A robot's head is turned by a small stepper through one gear pair. Design the gear on the motor; 20 are needed a year. Heights are from the motor's flange face.

- Motor shaft: 5 mm, 24 mm long, with a flat over its last 15 mm that leaves 4.5 mm. Motor torque is 0.26 N m.
- A 4 mm mounting plate lies on the flange. The heads of the motor's M3 screws stand on it up to 7 mm, on a 31 mm square round the shaft.
- Mating gear: aluminium, 96 teeth, module 1, 20°, with its teeth from 16 to 23 mm and its tooth spaces 0.15 mm wide of nominal. The shafts are 60 mm apart.
- A deck closes the space above at 29 mm.

The head swings 60° to each side at up to 60°/s, greased, in dry indoor air. It must not creep along the shaft or slip on it, and it should run quietly with little play.

A 60 mm centre distance and module 1 leave 120 − 96 = 24 teeth. I hob them on a turned brass blank; greased brass runs well against the aluminium wheel and does not gall as two aluminium gears could.

The teeth run from 15 to 24 mm, 1 mm past the wheel at each side, so small height errors cost no contact. The load is light: 0.26 N m at 12 mm radius is 22 N, or about 9 MPa at the tooth root.

For the fixing I put a 16 mm boss below the teeth, from 6 to 15 mm. It clears the plate by 2 mm and passes between the screw heads. An M3 set screw at 11 mm lands on the shaft's flat, which starts at 9 mm. From flat to boss surface is 6 mm, so a 6 mm screw ends flush. Placed in the boss, its thread cuts no tooth. The tooth spaces have their nominal width, 1.57 mm at the pitch circle. The wheel's are 0.15 mm wider, which alone lets the pair run freely and leaves 0.18° of play at the head. With the pinion's spaces widened by as much, the play would add up to 0.3 mm, or 0.36° at the head: twice what the pair needs, and not the little play asked for.

CAD program (CadQuery, mm):

```python
"""Pan pinion."""

import math
import cadquery as cq


def polar(radius, degrees):
    return radius * math.cos(math.radians(degrees)), radius * math.sin(math.radians(degrees))


MODULE, PINION_TEETH = 1, 24
PINION_Z = (6, 15, 24)  # foot of the boss, foot and top of the teeth
PINION_BOSS, GEAR_SCREW_Z = 16, 11


def tip_d(teeth):
    return MODULE * (teeth + 2)


teeth = PINION_TEETH
heights = PINION_Z

pitch = MODULE * teeth / 2
base, root, tip = pitch * math.cos(math.radians(20)), pitch - 1.25 * MODULE, pitch + 1.1 * MODULE
involute = lambda r: math.tan(math.acos(min(base / r, 1))) - math.acos(min(base / r, 1))
# the gaps are of nominal width: the wheel's alone are widened, for the play of the pair
flank = lambda r, side: polar(r, side * math.degrees(math.pi * MODULE / 2 / (2 * pitch) + involute(r) - involute(pitch)))

gap = (
    cq.Workplane("XY", origin=(0, 0, heights[1]))
    .moveTo(*flank(root, -1))
    .threePointArc(flank(pitch, -1), flank(tip, -1))
    .lineTo(*flank(tip, 1))
    .threePointArc(flank(pitch, 1), flank(root, 1))
    .close()
    .extrude(heights[2] - heights[1])
    .val()
)
gaps = (
    cq.Workplane("XY")
    .polarArray(0, 180 / teeth, 360, teeth)
    .eachpoint(lambda loc: gap.moved(loc))
)

boss = (
    cq.Workplane("XY", origin=(0, 0, heights[0]))
    .circle(PINION_BOSS / 2)
    .extrude(heights[1] - heights[0])
    .faces("<Z")
    .edges()
    .chamfer(0.5)
)
set_screw = (
    cq.Workplane("XZ", origin=(0, PINION_BOSS / 2, GEAR_SCREW_Z))
    .circle(3 / 2)
    .extrude(6.2)
)

gear = (
    cq.Workplane("XY", origin=(0, 0, heights[1]))
    .circle(tip_d(teeth) / 2)
    .extrude(heights[2] - heights[1])
    .edges("%CIRCLE")
    .chamfer(0.5)
    .union(boss)
    .faces(">Z")
    .workplane(origin=(0, 0, heights[2]))
    .hole(5)
    .edges("%CIRCLE")
    .edges(cq.selectors.RadiusNthSelector(0))
    .chamfer(0.5)
    .cut(set_screw)
    .cut(gaps)
)

result = gear
```
